Shaft for a small built-in servo motor that drives a gear case. All stations are from its free end.

- Angle sensor's rotor: 6 mm bore, from 2 to 18 mm, bonded.
- Ball bearings 8 x 22 x 7 mm: from 23.5 to 30.5 and from 130 to 137 mm. A spring pushes the set toward the drive end.
- Magnet rotor: 12 mm bore, from 40.5 to 120.5 mm, bonded; 0.5 mm air gap to the stator.
- Lip seal for an 8 mm shaft: from 138 to 143 mm, with grease beyond it.
- A sliding coupling with a 6.05 mm hexagon starts at 146.7 mm; the next shaft begins at 160 mm.
- 3.4 Nm at peak, reversing, at 12,800 rpm.
- Quantity: 400 a year.

Everything that turns here must share one axis, because the air gap is only 0.5 mm. I start from ground 42CrMo4 bar of 12 mm and leave the middle as it is: it fits the magnet rotor's bore and is straight already. Only the ends are turned.

Both bearing journals are ground to 8.005 mm, for a light press. The 12 mm middle forms a shoulder for each bearing, so the spring's push passes through the shaft. At the free end the shaft steps down to 5.96 mm for the sensor.

The drive-end journal runs on past its bearing to 146.5 mm and carries the seal's lip at 5.4 m/s. That end is induction-hardened before grinding, so the lip doesn't cut a groove. The hexagon behind it is 6 mm across flats, milled on a 6.8 mm round. A 6 mm round would see 80 MPa at 3.4 Nm. The shaft ends at 158 mm, 2 mm short of its neighbour.

CAD program (CadQuery, mm):

```python
"""Rotor shaft."""

from math import cos, radians, sin

import cadquery as cq

FIT = 0.04  # clearance of a spigot, off the shaft
SEAT_K5 = 0.005
EDGE = 0.3  # chamfer on turned edges
LEAD = 0.5  # lead-in of seats and spigots
B608 = (8, 22, 7)
HEX = 6
HEX_BLANK = 6.8
ROTOR_SEAT = 12
Y_ROTOR_SHAFT = 124
ROTOR_SHAFT_L = 158
Y_FREE_BEARING = 147.5
Y_DRIVE_BEARING = 254
Y_RESOLVER = 126
RESOLVER = (6, 20, 16)

JOURNAL_D = B608[0] + SEAT_K5
ROTOR_HEX_L = 11.5

resolver_r = (RESOLVER[0] - FIT) / 2
journal_r = JOURNAL_D / 2
seat_r = ROTOR_SEAT / 2
blank_r = HEX_BLANK / 2

resolver_end = Y_RESOLVER + RESOLVER[2] - Y_ROTOR_SHAFT
seat_start = Y_FREE_BEARING + B608[2] - Y_ROTOR_SHAFT
seat_end = Y_DRIVE_BEARING - Y_ROTOR_SHAFT
hex_start = ROTOR_SHAFT_L - ROTOR_HEX_L

# Points (r, z) of the stepped shaft
ROTOR_SHAFT = [
    (0, 0),
    (resolver_r - EDGE, 0),
    (resolver_r, EDGE),
    (resolver_r, resolver_end),
    (journal_r - EDGE, resolver_end),
    (journal_r, resolver_end + EDGE),
    (journal_r, seat_start),
    (seat_r - EDGE, seat_start),
    (seat_r, seat_start + EDGE),
    (seat_r, seat_end - EDGE),
    (seat_r - EDGE, seat_end),
    (journal_r, seat_end),
    (journal_r, hex_start - LEAD),
    (journal_r - LEAD, hex_start),
    (blank_r, hex_start),
    (blank_r, ROTOR_SHAFT_L - LEAD),
    (blank_r - LEAD, ROTOR_SHAFT_L),
    (0, ROTOR_SHAFT_L),
]

shaft = cq.Workplane("XZ").polyline(ROTOR_SHAFT).close().revolve(360, (0, 0), (0, 1))

# Six flats on the shaft's end, with a corner on +x
corner_r = HEX / 2 / cos(radians(30))
hexagon = [(corner_r * cos(radians(a)), corner_r * sin(radians(a))) for a in range(0, 360, 60)]
flats = (
    cq.Workplane("XY", origin=(0, 0, hex_start))
    .circle(HEX)
    .polyline(hexagon)
    .close()
    .extrude(ROTOR_HEX_L)
)

result = shaft.cut(flats)
```
